12,000 a year of a small swivel for the arm latch of a folding spraying drone.

A latch lever has two cheeks, each 3.3 mm thick and, at the 8 mm bore through both, 16.8 mm over their outsides. Between them a link pushes square to the bore's axis with up to 1.9 kN. The link ends in a flat-faced hexagon, 7 mm across flats, with an M4 thread in its end. It must be screwed fast to the swivel from the far side by an M4 cap screw, so that both turn together in the cheeks, through 123° each time the arm is folded.

Nothing may stand out past the cheeks. Fertiliser mist gets in, and nobody will oil it.

The load bends this pin between the cheeks, just where the screw's hole weakens it. Half of 1.9 kN acts about 5 mm from each cheek's middle, which makes 4.7 N m. With a 4.2 mm cross hole and flats 6.4 mm apart, only about 13.5 mm³ of section modulus is left, so the stress is near 350 MPa. Plain 304 would yield.

I turn it from 420 stainless, temper it to 26 HRC and passivate it, which gives strength and slows rust.

It is 16 mm long, and ground 0.03 mm under the 8 mm bore so that it turns freely. That length sinks each end by 0.4 mm; at 17 mm, each would stand about 0.1 mm out past its cheek. A spot face 0.8 mm deep on each side gives the link's end and the screw's head a flat seat. Small chamfers lead it into the bores.

CAD program (CadQuery, mm):

```python
"""Short pin."""

import cadquery as cq

SNUG_M4 = 4.2
SHORT_PIN = (8, 16)  # bore, length; its ends lie sunk in the lever's cheeks
PIN_PLAY, PIN_CHAMFER, PIN_SPOT, SPOT_FACE = 0.03, 0.5, 0.8, 9.525
SIDES = (1, -1)  # left, right

size = SHORT_PIN
hole = SNUG_M4
seats = SIDES

bore, length = size
pin = (
    cq.Workplane("XY")
    .circle((bore - PIN_PLAY) / 2)
    .extrude(length / 2, both=True)
    .edges("%CIRCLE")
    .chamfer(PIN_CHAMFER)
    .cut(cq.Workplane("YZ").circle(hole / 2).extrude(bore, both=True))
)
for side in seats:
    pin = pin.cut(
        cq.Workplane("YZ")
        .workplane(offset=side * (bore / 2 - PIN_SPOT))
        .circle(SPOT_FACE / 2)
        .extrude(side * bore)
    )

result = pin
```
